- Rear cross member of a hand-pushed lifting cart's base. Datum: its own middle, x across the cart.
- Two side members, 60 high and 50 wide, meet its front face at x = ±250, and two box supports, 60 x 60, at x = ±85.
- Two mast uprights, 60 x 60, stand on top at x = ±105.
- Caster plates, 120 square, lie underneath at x = ±255, and a block 70 wide at the middle. Two 40 x 40 rack arms leave the rear face at x = ±175, at mid-height.
- Worst load: each upright pulls up with 2.4 kN and twists the member forward with 0.26 kN m.
- The load hangs ahead of the front wheels, so weight here helps the balance.
- Indoor use; 200 a year.

Everything around this member meets it square, so a plain length of box tube does the job: S235, sawn to 550, which ends it flush with the outer faces of the side members. At 60 x 60 it matches their height, and the uprights' front and rear walls stand over its own walls instead of on an unsupported face.

Taken as a beam held at the side members, it sees 2.4 kN x 145 mm = 0.35 kN m. With a 6 mm wall that is about 17 MPa, and the twist adds some 7 MPa of shear. Strength would allow a thinner wall. I keep 6 mm because the extra weight sits at the rear, where it counts against tipping, and because a thick wall is forgiving with so many welds on four faces. It has no holes; its ends stay open. It is painted with the welded base.

CAD program (OpenSCAD, mm):

```openscad
// Rear tube.

$fn = 96;

TUBE_CORNER = 5;  // for all walls
BASE_W = 550;
BASE_H = 60;
REAR_TUBE_W = 60;
REAR_TUBE_WALL = 6;

module rounded_rectangle(w, h, r) {
    offset(r = r)
        square([w - 2 * r, h - 2 * r], center = true);
}

module tube_section(w, h, wall) {
    difference() {
        rounded_rectangle(w, h, TUBE_CORNER);
        square([w - 2 * wall, h - 2 * wall], center = true);
    }
}

rotate([90, 0, 90])
    linear_extrude(height = BASE_W, center = true)
        tube_section(REAR_TUBE_W, BASE_H, REAR_TUBE_WALL);
```
